A small servo motor drives a robot's forearm roll by a toothed belt, and needs a bracket that also sets the belt's tension. Datum: the driven pulley's axis in the belt's middle plane; x forward, y left, z up.

The motor's axis lies 43 mm from the datum axis, at y −20, z 38. Its flange faces forward at x −12.6: 40 mm square, 30 mm pilot, four M4 on a 46 mm circle. The body runs 88 mm back.

The housing offers a pad at z 7 with two M5 threads at x −30, y 21 and y 38. A lid passes at about z 64 and comes off upward, which is the only way in for a key. One of its screws goes into a 13 mm boss of the housing at x −2.5, y −46, which rises to z 58 and leans 17° back; the lid's own boss on top of it is 14 mm across. A 20 mm cable tube runs along the datum axis, back to x −13.5. The belt needs at least 1.5 mm of travel either way.

Peak motor torque is 0.95 N m on a pulley of 13.4 mm pitch radius. Some grease, no water. Make 2,000 a year.

Peak belt pull is 0.95/0.0134 = 71 N plus tension, so 3 mm steel sheet is ample. One laser-cut blank with one bend gives an upright web for the motor and a foot for the pad, in zinc-plated S235. The inner bend radius is 3 mm, equal to the sheet.

The foot lies beside the motor, from y 11 to 48. Under it, the screws would fit but no key could reach them from above.

The foot's holes are slots, 5.5 x 13.5 mm, along y. By themselves they let the motor slide 4 mm either way. Because the belt runs at an angle, the centre distance would change from 43 to 45.0 mm or 41.3 mm. Inward that is enough to slip the belt on.

Outward the boss for the lid's screw limits the slide. The head of a cap screw, 4 mm high, at the motor's upper right would meet it after 1.3 mm, at a centre distance of 43.6 mm: 0.6 mm of travel where the belt needs 1.5 mm. With a 6 mm radius, the web's upper right corner would meet the lid's boss after about 2.6 mm, at 44.3 mm: 1.3 mm of travel, still too little. So the motor is held by M4 button-head screws, 2.2 mm high, and that corner is rounded to 10 mm. The motor can slide 3.7 mm outward before the upper right screw's head meets the lid's boss, at a centre distance of 44.8 mm: 1.8 mm of travel. Thick washers must bridge the slots.

The web has a 30.2 mm hole for the motor's pilot and four 4.5 mm screw holes. Its top edge ends at z 60.5, under the lid, and beside the motor it slopes down toward the foot.

CAD program (build123d, mm):

```python
"""Bracket for the motor of J4, the forearm roll. The brief's datum lies at x 92, y 0, z 42 here; the axes point the same way."""

import math
from collections import namedtuple
from build123d import *

ELBOW_UP = 42
UP, DOWN, LEFT, RIGHT, FORE, AFT = (Vector(v) for v in ((0, 0, 1), (0, 0, -1), (0, 1, 0), (0, -1, 0), (1, 0, 0), (-1, 0, 0)))
ELBOW_FRONT = 131
Motor = namedtuple("Motor", "frame length cap pilot pcd screw shaft reach key end_screw")
Gear = namedtuple("Gear", "od flange body length tail out proud cup pcd screws screw out_pcd out_screws out_screw race")
MOTOR_40 = Motor(40, 88, 18, 30, 46, 4, 8, 12, 2, 3)
GEAR_J4 = Gear(95, 8, 74, 19, 25.5, 62, 3, 52, 84, 12, 3, 46, 8, 4, 66)
J5_SEAT = 44
INPUT_L = 6
BELT_LINE = 12.6
J4_BELT, J5_BELT = (42, 28, 43), (28, 20, 91.4)  # teeth on the reducer, on the motor, distance between them
BRACKET_T, J4_MOTOR_Y, J4_PAD_Z, J4_SLIDE = 3, -20, 49, 8
SLOT_WASHER = {4: (4.3, 12, 1.6), 5: (5.3, 15, 2)}  # DIN 7349, over the slots that tension the belts: bore, outside, thickness
THREAD = {3: (0.5, 3.4, 5.5, 2.5), 4: (0.7, 4.5, 7, 3), 5: (0.8, 5.5, 8.5, 4), 6: (1, 6.6, 10, 5), 8: (1.25, 9, 13, 6), 10: (1.5, 11, 16, 8),
          12: (1.75, 13.5, 18, 10)}
LEAD_IN = 0.4
POINT = math.tan(math.radians(20))


def level(z, way=1):
    return Plane((0, 0, z), (1, 0, 0), (0, 0, way))


def outline(plane, corners):
    """A polygon through corners (u, v) or (u, v, radius)."""
    spots = [Vector(c[:2]) for c in corners]
    bends = []
    for k, c in enumerate(corners):
        here, r = spots[k], c[2] if len(c) > 2 else 0
        a, b = (spots[k - 1] - here).normalized(), (spots[(k + 1) % len(spots)] - here).normalized()
        half = math.radians(a.get_angle(b)) / 2
        reach = r / math.tan(half)
        bends.append([here + a * reach, here + (a + b).normalized() * (r / math.sin(half) - r), here + b * reach] if r else [here])
    edges = []
    for bend, following in zip(bends, bends[1:] + bends[:1]):
        edges += [Edge.make_three_point_arc(*bend)] if len(bend) > 1 else []
        edges.append(Edge.make_line(bend[-1], following[0]))
    return plane * Face(Wire(edges))


def turned(plane, profile):
    """A profile of (radius, height) corners, revolved about the plane's normal."""
    return Solid.revolve(outline(Plane(plane.origin, plane.x_dir, -plane.y_dir), profile), 360, Axis(plane.origin, plane.z_dir))


def oblong(w, h, r=0, u=0, v=0):
    return [(u - w / 2, v - h / 2, r), (u + w / 2, v - h / 2, r), (u + w / 2, v + h / 2, r), (u - w / 2, v + h / 2, r)]


def facing(at, way):
    return Plane(at, (0, 1, 0) if abs(way.X) > 0.9 else FORE - way * way.X, way)


def ring(plane, pcd, count, start=0):
    return [plane.from_local_coords(Vector(pcd / 2, 0).rotate(Axis.Z, start + 360 * k / count)) for k in range(count)]


Bolts = namedtuple("Bolts", "spots way size length grip head", defaults=["ISO4762"])
Flat = namedtuple("Flat", "plane a b rise cutter")


def flat_corners(cut):
    a, b = (cut.plane.to_local_coords(Vector(p)) for p in (cut.a, cut.b))
    return oblong(abs(b.X - a.X), abs(b.Y - a.Y), cut.cutter / 2, (a.X + b.X) / 2, (a.Y + b.Y) / 2)


def round_profile(kind, d, depth):
    r = d / 2
    if kind == "tap":
        pitch = THREAD[d][0]
        core, low = r - pitch / 2, depth + 2 * pitch
        return [(0, 0), (r, 0), (r, -depth), (core, -depth), (core, -low), (0, -low - core * POINT)]
    return {"drill": [(0, 0), (r, 0), (r, -depth), (0, -depth - r * POINT)],
            "ream": [(0, 0), (r + LEAD_IN, 0), (r, -LEAD_IN), (r, -depth), (r - 0.1, -depth), (r - 0.1, -depth - 1), (0, -depth - 1 - r * POINT)],
            "bore": [(0, 0), (r + LEAD_IN, 0), (r, -LEAD_IN), (r, -depth), (0, -depth)],
            "spigot": [(r - LEAD_IN, 0), (r + 6, 0), (r + 6, -depth), (r, -depth), (r, -LEAD_IN)],
            "groove": [(r - 1.5, 0), (r + 1.5, 0), (r + 1.5, -depth), (r - 1.5, -depth)],
            "countersink": [(0, 0), (r, 0), (0, -depth)]}.get(kind, [(0, 0), (r, 0), (r, -depth), (0, -depth)])


def machine(cuts):
    """Takes faces, bores and holes off the part that is being built."""
    for cut in cuts:
        if isinstance(cut, Flat):
            extrude(outline(cut.plane, flat_corners(cut)), cut.rise, dir=cut.plane.z_dir, mode=Mode.SUBTRACT, clean=False)
        elif cut.kind == "slot":
            a, b = cut.spots
            with BuildSketch(Plane((a + b) / 2, b - a, cut.way), mode=Mode.PRIVATE) as slot:
                SlotCenterToCenter((b - a).length, cut.d)
            extrude(slot.sketch, cut.depth, dir=-cut.way, mode=Mode.SUBTRACT, clean=False)
        else:
            with Locations(*[facing(p, cut.way) for p in cut.spots]):
                add(turned(Plane.XY, round_profile(cut.kind, cut.d, cut.depth)), mode=Mode.SUBTRACT, clean=False)


def motor_bolts(motor, plane, length, plate=0, head="ISO4762"):
    """The large motors are screwed on from behind their flange, the small ones through a plate into it."""
    if plate:
        return Bolts(ring(plane.offset(plate), motor.pcd, 4, 45), plane.z_dir, motor.screw, length, plate, head)
    return Bolts(ring(plane.offset(-motor.frame / 10), motor.pcd, 4, 45), -plane.z_dir, motor.screw, length, motor.frame / 10)


J4_GEAR = Plane((ELBOW_FRONT, 0, ELBOW_UP), LEFT, FORE)
J4_INPUT = J4_GEAR.offset(-GEAR_J4.tail - INPUT_L)
J4_LINE = J4_INPUT.offset(-7.5)
J4_MOTOR = Plane((J4_LINE.origin.X - BELT_LINE, J4_MOTOR_Y, ELBOW_UP + math.sqrt(J4_BELT[2] ** 2 - J4_MOTOR_Y ** 2)), DOWN, FORE)
J5_MOTOR = Plane((-J5_BELT[2], J5_SEAT - BRACKET_T, 0), DOWN, LEFT)
J4_BRACKET_GRIP, J5_PLATE_GRIP = (BRACKET_T + SLOT_WASHER[size][2] for size in (5, 4))
J4_BRACKET_BOLTS = Bolts([Vector(62, y, J4_PAD_Z + J4_BRACKET_GRIP) for y in (21, 38)], UP, 5, 14, J4_BRACKET_GRIP)
Sheet = namedtuple("Sheet", "plane rim t openings drilled", defaults=[()])
Opening = namedtuple("Opening", "spots w h r")


def round_holes(spots, d):
    return Opening(spots, d, d, d / 2)


def screw_holes(bolts, play=(0, 0)):
    d = THREAD[bolts.size][1]
    return Opening(bolts.spots, d + play[0], d + play[1], d / 2)


def sheet_face(sheet):
    with BuildSketch() as face:
        if isinstance(sheet.rim, list):
            add(outline(Plane.XY, sheet.rim))
        else:
            Circle(sheet.rim / 2)
        for spots, w, h, r in sheet.openings:
            with Locations(*[tuple(sheet.plane.to_local_coords(Vector(p)))[:2] for p in spots]):
                if w == h == 2 * r:
                    Circle(r, mode=Mode.SUBTRACT)
                elif min(w, h) == 2 * r:
                    SlotOverall(max(w, h), 2 * r, rotation=90 * (h > w), mode=Mode.SUBTRACT)
                else:
                    RectangleRounded(w, h, r, mode=Mode.SUBTRACT)
    return face.face()


def sheet_piece(sheet):
    with BuildPart() as part:
        extrude(sheet.plane * sheet_face(sheet), sheet.t, dir=sheet.plane.z_dir)
        machine(sheet.drilled)
    return part.part


def bend_centre(web, leg):
    return web.plane.offset(2 * web.t).origin + leg.plane.offset(2 * web.t).origin


# J4's motor has low button heads, which pass the boss for the lid's screw while the belt is tensioned
J4_MOTOR_BOLTS, J5_MOTOR_BOLTS = (motor_bolts(MOTOR_40, plane, 10, BRACKET_T, head)
                                  for plane, head in ((J4_MOTOR, "ISO7380"), (J5_MOTOR, "ISO4762")))
J4_HEEL_X, J4_HEEL_Z, J4_BEND = J4_MOTOR.origin.X - BRACKET_T, J4_PAD_Z + 2 * BRACKET_T, (11, 48)
# The web's upper right corner is rounded to 10 mm, to pass the lid's boss
J4_BRACKET_WEB = Sheet(Plane((J4_MOTOR.origin.X + BRACKET_T, 0, 0), RIGHT, AFT),
                       [(-J4_BEND[1], J4_HEEL_Z), (-J4_BEND[0], J4_HEEL_Z), (-J4_BEND[0], 57.5), (42.5, 57.5, 4), (42.5, 102.5, 10), (-3, 102.5, 6),
                        (-16, 76, 10), (-J4_BEND[1], 66, 6)], BRACKET_T,
                       [round_holes([J4_MOTOR.origin], MOTOR_40.pilot + 0.2), screw_holes(J4_MOTOR_BOLTS)])
J4_BRACKET_FOOT = Sheet(level(J4_PAD_Z), [(J4_HEEL_X, J4_BEND[0]), (J4_HEEL_X, J4_BEND[1]), (54, J4_BEND[1], 3), (54, J4_BEND[0], 3)], BRACKET_T,
                        [screw_holes(J4_BRACKET_BOLTS, (0, J4_SLIDE))])
web = J4_BRACKET_WEB
leg = J4_BRACKET_FOOT
span = J4_BEND

centre = bend_centre(web, leg)
root = Plane(centre - web.plane.z_dir * 1.5 * web.t, LEFT, leg.plane.z_dir)
with BuildPart() as part:
    add([sheet_piece(web), sheet_piece(leg)])
    revolve(outline(root, oblong(span[1] - span[0], web.t, 0, sum(span) / 2)), Axis(centre, web.plane.z_dir.cross(leg.plane.z_dir)), 90)

result = part.part
```
